- Base of a probe card tester. It carries the moving stage and the columns of the head, and closes the 9.8 kN probing force between them.
- Datum: x right and y rearward from the probing centre, z up from the air mounts' tops.
- Four air mounts, 100 mm across with a 19.6 × 12 mm pin, at x ±395, y −420 and 534.
- Two rails, 28 mm wide and 960 long, at x ±250, centred on y 130, seated at z 171. One needs a straight reference edge.
- Column feet, 60 mm wide, at x ±418, y −500 to −330 and 338 to 700, on fitted shims 2.6 mm thick that lie at z 150, and held by M16 screws.
- Also at z 150: ball screw housings at x 0, y −234 to 560, the head's actuators at x ±418, y 150, a glass scale at x −110, y −185 to 445, the energy chain's fixed end at x −328, y −190, and an M5 earth screw at x −400, y −215.
- Four M16 eye bolts at x ±195, y −482 and 662, lift the base with stage and head on it.
- Chuck and card must stay parallel within 20 µm over 300 mm.
- Room: x ±510, y −600 to 735. The whole station may weigh 2,000 kg.
- 20 a year.

The base has to be stiff between rails and columns without using up the station's weight.

A solid block of 960 × 1,220 × 146 mm would weigh 1,230 kg. I cast a table that is open below, with a 26 mm roof and 14 mm ribs. Roof and ribs come to (0.030 + 0.020) m³ × 7,200 = 360 kg before pads. At 20 a year, a foam pattern saves permanent tooling.

- One rib runs directly under each rail, so the stage's load goes into a 146 mm deep section and not into the bare roof.
- A 64 mm post stands over each air mount, tied by a rib to the rail's rib and the outer wall.
- Pads 4 mm high carry the columns and housings, so the roof between them stays as cast. With the roof they give 30 mm of iron for the M16 threads.
- The left rail lies against a 4 mm shoulder; the right one is aligned to it.

The casting is stress-relieved before machining, because later creep would twist the rails. Their seats are ground.

The part in CadQuery (millimetres):

```python
"""Base casting. Heights count from the floor, 324 below the air mounts' tops; the last line moves the origin up to these."""

import math
import cadquery as cq

SIDES = (-1, 1)
PITCH = {5: 0.8, 6: 1, 8: 1.25, 16: 2}
DOWEL_D, DOWEL_L, LEAD_IN = 8, 24, 0.8


def pm(half, centre=0):
    """Two places, half to each side of centre."""
    return centre - half, centre + half


def inset(span, by):
    """A span drawn in at both ends."""
    return span[0] + by, span[1] - by


def row(count, pitch, centre=0):
    return tuple(centre + (k - (count - 1) / 2) * pitch for k in range(count))


def grid(xs, ys):
    return [(x, y) for x in xs for y in ys]


BEAM_TOP = 222
MOUNTS = grid(pm(395), (-420, 534))
MOUNT_PAD_T = 12
MOUNT_H = 90
BASE_X, BASE_Y, BASE_Z, BASE_TOP = 480, (-520, 700), BEAM_TOP + MOUNT_PAD_T + MOUNT_H, 470
RAIL_W = 28
RAIL_PITCH = 80
SHOULDER_H = 4
PAD_Z = BASE_TOP + 4
SLING_POINTS = grid(pm(195), (-482, 662))  # four M16 eye bolts of 700 kg lift the base with stage and head; the slings rise ahead of the head and behind it
Y_RAIL_X, Y_RAIL_MID, Y_RAIL_L, Y_RAIL_Z = 250, 130, 960, PAD_Z + 21
Y_SCREW_L = 690
DRIVE_Y = 480
TAIL_Y = DRIVE_Y - Y_SCREW_L
CHAIN_EAR = 50
Y_CHAIN_X, Y_CHAIN_Y = -328, -190
COLUMN_X = 418
COLUMN_Y = -415
PILLAR_Y = (380, 700)
JACK_FOOT_Y = 150

Y_RAIL_SCREWS = grid(pm(Y_RAIL_X), row(math.ceil(Y_RAIL_L / RAIL_PITCH), RAIL_PITCH, Y_RAIL_MID))
DRIVE_FEET = grid(pm(37), (DRIVE_Y + 14, DRIVE_Y + 60))
TAIL_FEET = grid(pm(26), (TAIL_Y - 9,))
DRIVE_DOWELS = grid(pm(35), (DRIVE_Y + 37,))
COLUMN_DOWELS = grid(pm(COLUMN_X), pm(30, COLUMN_Y) + inset(PILLAR_Y, 35))
Y_CHAIN_SCREWS = grid(pm(43, Y_CHAIN_X), (Y_CHAIN_Y - 10,))
COLUMN_SCREWS = grid(pm(COLUMN_X), (*pm(65, COLUMN_Y), 358, 500, 580))
CLEVIS_SCREWS = [(x + s * 17, JACK_FOOT_Y + s * 33) for x in pm(COLUMN_X) for s in SIDES]
EARTH_SCREWS = [(-400, -215)]


def block(xs, ys, zs):
    size = [abs(b - a) for a, b in (xs, ys, zs)]
    return cq.Workplane("XY").box(*size, centered=False).translate((min(xs), min(ys), min(zs)))


def bosses(points, d, start, end):
    return cq.Workplane("XY", origin=(0, 0, start)).pushPoints(points).circle(d / 2).extrude(end - start)


def tap(body, z, points, m, length, grip):
    """Threads that go two pitches past each screw, and the core drill three more."""
    pitch, reach = PITCH[m], length - grip
    body = body.cut(bosses(points, m, z - reach - 2 * pitch, z))
    return body.cut(bosses(points, round(m - pitch, 1), z - reach - 5 * pitch, z))


def base_as_cast():
    """A ribbed table, open below, with raised pads."""
    wall, roof, radius = 14, BASE_TOP - 26, 12
    rib_x = (-BASE_X + wall / 2, -Y_RAIL_X, 0, Y_RAIL_X, BASE_X - wall / 2)
    rib_y = (BASE_Y[0] + wall / 2, -300, -60, 180, 420, BASE_Y[1] - wall / 2)
    body = (
        block(pm(BASE_X), BASE_Y, (BASE_Z, BASE_TOP))
        .edges("|Z").fillet(25)
        .faces(">Z").edges().fillet(2)
    )
    for xs in zip(rib_x, rib_x[1:]):
        for ys in zip(rib_y, rib_y[1:]):
            room = block(inset(xs, wall / 2), inset(ys, wall / 2), (BASE_Z - radius, roof))
            body = body.cut(room.edges("not <Z").fillet(radius))
    for x, y in MOUNTS:  # a post over each mount, tied to the rib under the Y rail and to the outer wall
        body = body.union(bosses([(x, y)], 64, BASE_Z, roof))
        body = body.union(block((math.copysign(Y_RAIL_X, x), math.copysign(rib_x[-1], x)), pm(wall / 2, y), (BASE_Z + 20, roof)))
    for s in SIDES:
        body = body.union(block(pm(25, s * Y_RAIL_X), pm(Y_RAIL_L / 2, Y_RAIL_MID), (BASE_TOP, Y_RAIL_Z + SHOULDER_H * (s < 0))))
        body = body.union(block(pm(38, s * COLUMN_X), (-505, PILLAR_Y[1] - 4), (BASE_TOP, PAD_Z)))
    body = body.union(bosses(SLING_POINTS, 44, BASE_TOP, PAD_Z))
    body = body.union(block(pm(130), (-380, 570), (BASE_TOP, PAD_Z)))
    return body.union(block((-COLUMN_X, Y_CHAIN_X + CHAIN_EAR), (-505, Y_CHAIN_Y + 5), (BASE_TOP, PAD_Z)))


body = base_as_cast()
body = body.cut(block((-Y_RAIL_X - RAIL_W / 2, 0), BASE_Y, (Y_RAIL_Z, Y_RAIL_Z + SHOULDER_H)))
body = body.cut(bosses(MOUNTS, 20, BASE_Z, BASE_Z + 15))
body = body.faces("<Z").edges(cq.selectors.RadiusNthSelector(0)).chamfer(LEAD_IN)

body = tap(body, Y_RAIL_Z, Y_RAIL_SCREWS, 8, 25, 14)
body = tap(body, PAD_Z, DRIVE_FEET, 6, 50, 40)
body = tap(body, PAD_Z, TAIL_FEET, 8, 55, 40)
body = tap(body, PAD_Z, COLUMN_SCREWS, 16, 55, 30)
body = tap(body, PAD_Z, CLEVIS_SCREWS, 8, 25, 7)
body = tap(body, PAD_Z, Y_CHAIN_SCREWS, 5, 20, 10)
body = tap(body, PAD_Z, EARTH_SCREWS, 5, 8, 0)
body = body.cut(bosses(DRIVE_DOWELS + COLUMN_DOWELS, DOWEL_D, PAD_Z - DOWEL_L / 2 - 2, PAD_Z))
body = body.cut(bosses(SLING_POINTS, 16, PAD_Z - 40, PAD_Z))  # M16, through the roof

result = body.translate((0, 0, -BASE_Z))
```
